A drag chain brings cables to the moving print unit of a wall printer. One end hangs from the frame, the other from the print unit's tray. The same part should serve at both ends.

Datum: the level face above it, and the upright face that the chain's connector is screwed to.

- Above: two M6 threads, 20 mm apart, 44 mm behind the connector's face. The screws go in from below.
- Connector: 68 mm wide, with two M5 threads 54 mm apart. They must lie 49 mm below the level face, so that the cables can turn away above the chain.
- The chain's middle hangs 12 mm in front of the connector's face.
- Load: about 3 kg of chain and cables, with 10 m/s² on top of gravity: 60 N downward.
- It should be a cheap part, as 400 are needed a year.

Both ends offer a level face above and need an upright one below, so a plain angle fits both: 2.5 mm DC01, laser cut, one fold, powder coated.

It is 68 mm wide, like the connector. The level leg is 54 mm long, which leaves 10 mm of sheet behind the M6 screws; the upright is 58 mm high and ends 9 mm below the M5 holes. The free corners of the upright are rounded by 3 mm.

The leg bends most at the row of M6 holes. The load hangs 44 + 12 = 56 mm in front of them: 60 x 56 = 3,360 N mm. Two 6.6 mm holes leave 54.8 mm of width, with a section modulus of 57 mm³, so the stress is 59 MPa. DC01 yields at 140 MPa or more.

The part in FreeCAD (millimetres):

```python
"""Chain hanger. Its top face is z = 0, the face that carries the chain y = 0."""

import math
import FreeCAD as App
import Part
from FreeCAD import Vector

RIGHT = Vector(1, 0, 0)
REAR = Vector(0, 1, 0)
UP = Vector(0, 0, 1)
CLEAR = {3: 3.4, 4: 4.5, 5: 5.5, 6: 6.6, 8: 9, 10: 10.5}


def grid(across, along):
    return [(u, v) for u in across for v in along]


def both(size):
    return (-size, size)


HANGER, HANGER_T, HANGER_HOLES, EAR_SCREWS, EAR_DROP = (68, 54, 58), 2.5, grid(both(10), [-44]), both(27), 49


def drill(shape, d, spots, depth, out=UP):
    """Holes into the face that looks toward out."""
    return shape.cut([Part.makeCylinder(d / 2, depth, p, -out) for p in spots])


def at_z(spots, z):
    return [Vector(u, v, z) for u, v in spots]


def at_y(spots, y):
    return [Vector(u, y, v) for u, v in spots]


def bend(x, r, start, end):
    """A quarter arc of the bend, about y = z = -2 * t."""
    middle = Vector(x, -2 * t + r * math.sqrt(0.5), -2 * t + r * math.sqrt(0.5))
    return Part.Arc(start, middle, end).toShape()


(w, reach, drop), t = HANGER, HANGER_T

# Side profile of the bent sheet, at an inside radius of t
x = -w / 2
points = [
    Vector(x, -2 * t, 0),
    Vector(x, -reach, 0),
    Vector(x, -reach, -t),
    Vector(x, -2 * t, -t),
    Vector(x, -t, -2 * t),
    Vector(x, -t, -drop),
    Vector(x, 0, -drop),
    Vector(x, 0, -2 * t),
]
profile = Part.Wire([
    Part.makeLine(points[0], points[1]),
    Part.makeLine(points[1], points[2]),
    Part.makeLine(points[2], points[3]),
    bend(x, t, points[3], points[4]),
    Part.makeLine(points[4], points[5]),
    Part.makeLine(points[5], points[6]),
    Part.makeLine(points[6], points[7]),
    bend(x, 2 * t, points[7], points[0]),
])
hanger = Part.Face(profile).extrude(RIGHT * w)

# The two far corners of the flange
corners = [
    e for e in hanger.Edges
    if abs(e.CenterOfMass.z + drop) < 1e-4 and abs(abs(e.CenterOfMass.x) - w / 2) < 1e-4
]
hanger = hanger.makeFillet(3, corners)

hanger = drill(hanger, CLEAR[6], at_z(HANGER_HOLES, 0), t)
hanger = drill(hanger, CLEAR[5], at_y(grid(EAR_SCREWS, [-EAR_DROP]), 0), t, REAR)

result = hanger
Part.show(result)
```
